- This piece is the shock absorber in the heel of a prosthetic foot.
- Datum: foot bolt's axis = z, floor under the ball = 0, x toward the toes (mm).
- Above it: a wooden keel, flat underside falling forward at 30° through z = 45 on the axis. Two upright 6 mm pegs stand out of the keel, down to (-34, -1, 52) and (29.5, 0, 20).
- Below it: the rubber sole's floor, at about z = 13.5 under the heel.
- Through it, on the axis: a boss 44 across up to z = 17, a rubber lining about 30 across up to z = 49.5, then a washer 45 across.
- Around it: the foot's skin, about 70 wide, its back at x = -60, with at least 3 mm of foam between; below about z = 27, the sole's rubber wall.
- Heel strike: 1,470 N at x = -49, which should give at least 10 mm; two million steps.
- The sole is natural rubber of 75 Shore A. Cost counts for more than mass.
- 4,000 a year.

Ten millimetres of give needs height. At x = -35, where the load enters the keel, the slope is at z = 65 and the floor at 13.5, so about 52 mm of rubber stands there and 10 mm is a fifth of it. Natural rubber takes that strain, but the sole's compound of 75 Shore A is too stiff here. Its modulus is about 7 MPa and some 1,300 mm² of rubber stand behind the passage, so 1,470 N would squeeze it by only 1,470 × 52 / (7 × 1,300) = 8.4 mm. The wedge therefore needs a softer compound of its own, 65 Shore A, with a modulus of about 4.5 MPa. It is pressed in a hot mould whose upper half forms the slope, the pockets and the peg holes.

A solid block would be stiffer than it need be. The passage on the axis is therefore 45 mm wide along its whole height. It clears the boss by 0.5 mm all round and leaves the lining room to fold. Two blind pockets, 7 mm across at the floor, open toward the keel behind the passage. They have 0.5° of draft and rounded floors. The estimated give at 65 Shore A is 1,470 × 52 / (4.5 × 1,300) = 13 mm, a quarter of the height, still to be tested.

The 6 mm peg holes end where the pegs end, so the wedge finds its place before the glue sets.

The model, in CadQuery:

```python
"""Heel wedge."""

import math
import cadquery as cq

TOP = 84  # the whole foot's flat top face
HEEL_HEIGHT = 10  # the heel's sole over the ball's
STATION_FIRST, STATION_STEP, OUTER_Y, INNER_Y = -100, 20, -45, 25
UNDERSIDE = 1
SURFACE_HALF_WIDTH = 90
STATIONS = [
    *[(parting, 26, HEEL_HEIGHT, HEEL_HEIGHT) for parting in (26, 26, 27.5, 29, 29)],  # heel
    (29, 26, 9, 11), (23, 26, 7.5, 13), (14.5, 24, 6, 13), (11.5, 20.5, 3.5, 7),  # arch
    (12.5, 15.5, 0.5, 0.5), (14.5, 12, 0, 0), (15.5, 10.5, 0, 0), (13, 12.5, 4, 1),  # ball
    (9.5, 13, 4.5, 2.5), (9.5, 14, 5, 4), (10.5, 16.5, 6, 5.5), (11, 17, 7, 6), (11, 17, 7, 6),  # toes
]
TRAY_FLOOR = 3.5
KEEL_SLOPE = 30  # of the underside, and of the grain, which runs along it from heel to nose
KEEL_UNDER_BOLT = 45  # the underside's height on the bolt's axis
WEDGE_LEVELS = [
    (11, [(-50, -15.5, 7), (-38, -29, 20), (-12, -29, 25), (14, -25, 25), (37, -8, 8)]),
    (18, [(-56, -18, 11.5), (-38, -30, 25.5), (-12, -29, 27), (14, -25.5, 25.5), (37, -8, 8)]),
    (28, [(-58, -18.5, 13), (-38, -30, 26), (-12, -29, 27.5), (14, -26, 26), (37, -8, 8)]),
    (44, [(-56, -14, 11), (-38, -23, 21), (-12, -28.5, 27.5), (14, -26, 26), (37, -8, 8)]),
    (62, [(-50, -8, 7), (-38, -16, 15), (-12, -27, 26), (14, -26, 26), (37, -8, 8)]),
    (80, [(-44, -6, 5), (-37, -11, 11), (-12, -25, 24), (14, -25, 25), (37, -8, 8)]),
]
WEDGE_PASSAGE_D = 45  # along its whole height; it clears the sole's boss, and the lining has room to fold in it
POCKETS = [(-28.5, -10, 28), (-28.5, 8.5, 28)]  # x, y, floor
POCKET_D, WEDGE_DRAFT = 7, 0.5
PEGS = [(-34, -1, 52), (29.5, 0, 20)]  # x, y, lower end
PEG_D = 6
PEG_LENGTH = 25
PYRAMID_TOP = 22.7
BOLT_LENGTH, BOLT_PROUD = 60, 2.8
WASHER_THICKNESS = 10
BOLT_Z = TOP + PYRAMID_TOP + BOLT_PROUD - BOLT_LENGTH  # under the head
SHOULDER_Z = BOLT_Z + WASHER_THICKNESS
FAR = 150  # beyond every piece's side


def tan(degrees):
    return math.tan(math.radians(degrees))


def mix(a, b, part):
    """That part of the way from a to b."""
    return tuple(p + (q - p) * part for p, q in zip(a, b))


def loop(rows, t):
    """The closed cubic spline that the rows steer, at row number t."""
    k, f = math.floor(t), t % 1
    weights = ((1 - f) ** 3, 3 * f ** 3 - 6 * f * f + 4, 3 * (f + f * f - f ** 3) + 1, f ** 3)
    near = [rows[(k + i) % len(rows)] for i in (-1, 0, 1, 2)]
    return tuple(sum(w * v for w, v in zip(weights, column)) / 6 for column in zip(*near))


def section(points):
    """The closed spline that the points steer, in a long and a short edge."""
    edges = []
    for a, b in ((-1, len(points) - 3), (-3, -1)):
        rows = range(a, b + 1)
        tangents = [(cq.Vector(*points[k + 1]) - cq.Vector(*points[k - 1])) * ((b - a) / 2) for k in (a, b)]
        edges.append(cq.Edge.makeSpline(
            [cq.Vector(*loop(points, k)) for k in rows],
            tangents=tangents,
            parameters=[(k - a) / (b - a) for k in rows],
            scale=False,
        ))
    return cq.Wire.assembleEdges(edges)


def level_section(z, stations):
    outer_side = [(x, outer, z) for x, outer, _ in stations]
    inner_side = [(x, inner, z) for x, _, inner in reversed(stations)]
    return outer_side + inner_side


def parting_and_sole(x, y):
    row = loop(STATIONS, (x - STATION_FIRST) / STATION_STEP)
    return mix(row[0::2], row[1::2], (y - OUTER_Y) / (INNER_Y - OUTER_Y))


def keel_underside(x):
    return KEEL_UNDER_BOLT - x * tan(KEEL_SLOPE)


def wedge_form():
    """The wedge's sides and slope; it reaches down into the tray's floor."""
    sides = cq.Solid.makeLoft([section(level_section(*level)) for level in WEDGE_LEVELS])
    below_keel = (
        cq.Workplane("XZ")
        .polyline([(-FAR, keel_underside(-FAR)), (-FAR, -FAR), (FAR, -FAR), (FAR, keel_underside(FAR))])
        .close()
        .extrude(FAR, both=True)
    )
    return cq.Workplane(obj=sides).intersect(below_keel)


def under(surface, height):
    """What lies under a surface that runs so much higher than the foot's UNDERSIDE."""
    xs = range(STATION_FIRST, STATION_FIRST + STATION_STEP * len(STATIONS), STATION_STEP // 4)
    sides = [
        cq.Edge.makeSpline(
            [cq.Vector(x, y, parting_and_sole(x, y)[surface] + height) for x in xs],
            parameters=[float(x) for x in xs],
        )
        for y in (-SURFACE_HALF_WIDTH, SURFACE_HALF_WIDTH)
    ]
    solid = cq.Solid.extrudeLinear(cq.Face.makeRuledSurface(*sides), cq.Vector(0, 0, -FAR))
    return cq.Workplane(obj=solid)


wedge = (
    wedge_form()
    .cut(under(UNDERSIDE, TRAY_FLOOR))
    .cut(cq.Workplane("XY").circle(WEDGE_PASSAGE_D / 2).extrude(SHOULDER_Z))
)

pocket = (
    cq.Sketch()
    .polygon([(0, 0), (POCKET_D / 2, 0), (POCKET_D / 2 + TOP * tan(WEDGE_DRAFT), TOP), (0, TOP), (0, 0)])
    .vertices(cq.selectors.NearestToPointSelector((POCKET_D / 2, 0, 0)))
    .fillet(POCKET_D / 3)
    .reset()
)
for x, y, floor in POCKETS:
    wedge = wedge.cut(
        cq.Workplane("XZ", origin=(x, y, floor)).placeSketch(pocket).revolve(360, (0, 0, 0), (0, 1, 0))
    )

for peg in PEGS:
    wedge = wedge.cut(cq.Workplane("XY", origin=peg).circle(PEG_D / 2).extrude(PEG_LENGTH))

result = wedge
```
